Please design the carrier for a robot's electronics, about 1.5 kg in all, which hangs between the hull's sides over the pump. Datum: x forward from the rear axle, y from the middle, z from the carrier's top face.

- Hull sides: inner faces 355 mm apart, with weld nuts standing 4 mm proud that it must pass on its way down.
- M4 screws come in through the sides at x −32 and 170, z 13.
- Hose fittings below reach up to z −10.
- M4 modules at (46, −115), (174, −115), (28, −22), (92, −22), (−20, −42), (−20, 22), (−22, 59), (−22, 151), (−18, −156), (−18, −64).
- Circuit board on M3 spacers at x 18 and 178, y 39 and 153.

No nut can be held underneath once it is in. The robot jolts over kerbs. Make 25 a year, as light as is sensible.

With no access from below, every thread has to be in the tray itself. That settles the sheet: 4 mm of 5052 aluminium gives an M4 screw more than five turns, and still leaves 6 mm over the hose fittings.

It is cut by laser and bent up at both sides. The lips stand 24 mm above the top face, take the side screws at z 13 and stiffen the edges between them. They do not stiffen the span across the hull, which the flat sheet carries alone. With all 2.3 kg, tray included, put at mid-span, and only the 104 mm of sheet beside the larger window counted, it sags about 0.5 mm at rest and 2.5 mm in a jolt of 5 g, less than the 6 mm below it. Over the lips the tray is 345 mm wide. That leaves 5 mm a side, enough to pass the 4 mm weld nuts, and loose spacers fill the gap at the screws.

The tray is 240 mm long, from x −50 to 190. Two windows, 136 × 96 mm under the board and 56 × 72 mm beside the contactor, save about 0.18 kg. The larger one keeps 9 mm or more between its edge and the centres of the board's holes.

The model, in OpenSCAD:

```openscad
// Electronics tray.

$fn = 96;

HULL_HALF = 180;
SIDE_T = 2.5;
INSIDE_HALF = HULL_HALF - SIDE_T;
TRAY_FROM = -50;
TRAY_TO = 190;
TRAY_Z = 211;
TRAY_T = 4;
TRAY_R = 5;
TRAY_LIP = 28;
TRAY_SPACER = 5;  // the tray passes the weld nuts; its spacers are picked to suit the welded hull
TRAY_HALF = INSIDE_HALF - TRAY_SPACER;
TRAY_SCREW_X = [-32, 170];
TRAY_SCREW_Z = 224;
BOARD_AT = [98, 96];
BOARD_HOLES = [160, 114];
TRAY_WINDOWS = [[BOARD_AT, [136, 96]], [[140, -18], [56, 72]]];  // to save weight
TRAY_MODULES = [  // module length, position, turn
    [140, [110, -115], 0],  // Track driver
    [76, [60, -22], 0],     // Contactor
    [76, [-20, -10], 90],   // Fuse block
    [104, [-22, 105], 90],  // Radio modem
    [104, [-18, -110], 90]  // Video link
];
eps = 0.01;

// A flat outline with its two lower corners rounded.
module trough(half, bottom, top, r) {
    hull() {
        for (side = [-1, 1])
            translate([side * (half - r), bottom + r]) circle(r);
        translate([-half, top - 1]) square([2 * half, 1]);
    }
}

// The section of the bent sheet.
module bent_strip() {
    difference() {
        trough(TRAY_HALF, -TRAY_T, TRAY_LIP - TRAY_T, TRAY_R + TRAY_T);
        trough(TRAY_HALF - TRAY_T, 0, TRAY_LIP - TRAY_T + eps, TRAY_R);
    }
}

module rectangle_rounded(size, r) {
    offset(r) square(size - [2 * r, 2 * r], center = true);
}

module module_holes() {
    for (m = TRAY_MODULES)
        translate(m[1]) rotate(m[2])
            for (side = [-1, 1])
                translate([side * (m[0] / 2 - 6), 0]) circle(d = 4);
}

module board_holes() {
    translate(BOARD_AT)
        for (i = [-1, 1], j = [-1, 1])
            translate([i * BOARD_HOLES[0] / 2, j * BOARD_HOLES[1] / 2]) circle(d = 3);
}

difference() {
    translate([TRAY_FROM, 0, 0])
        rotate([90, 0, 90])
            linear_extrude(TRAY_TO - TRAY_FROM) bent_strip();

    translate([0, 0, -TRAY_T - eps])
        linear_extrude(TRAY_T + 2 * eps) {
            for (w = TRAY_WINDOWS)
                translate(w[0]) rectangle_rounded(w[1], 10);
            module_holes();
            board_holes();
        }

    for (x = TRAY_SCREW_X)
        translate([x, 0, TRAY_SCREW_Z - TRAY_Z])
            rotate([90, 0, 0])
                cylinder(d = 4, h = 2 * INSIDE_HALF, center = true);
}
```
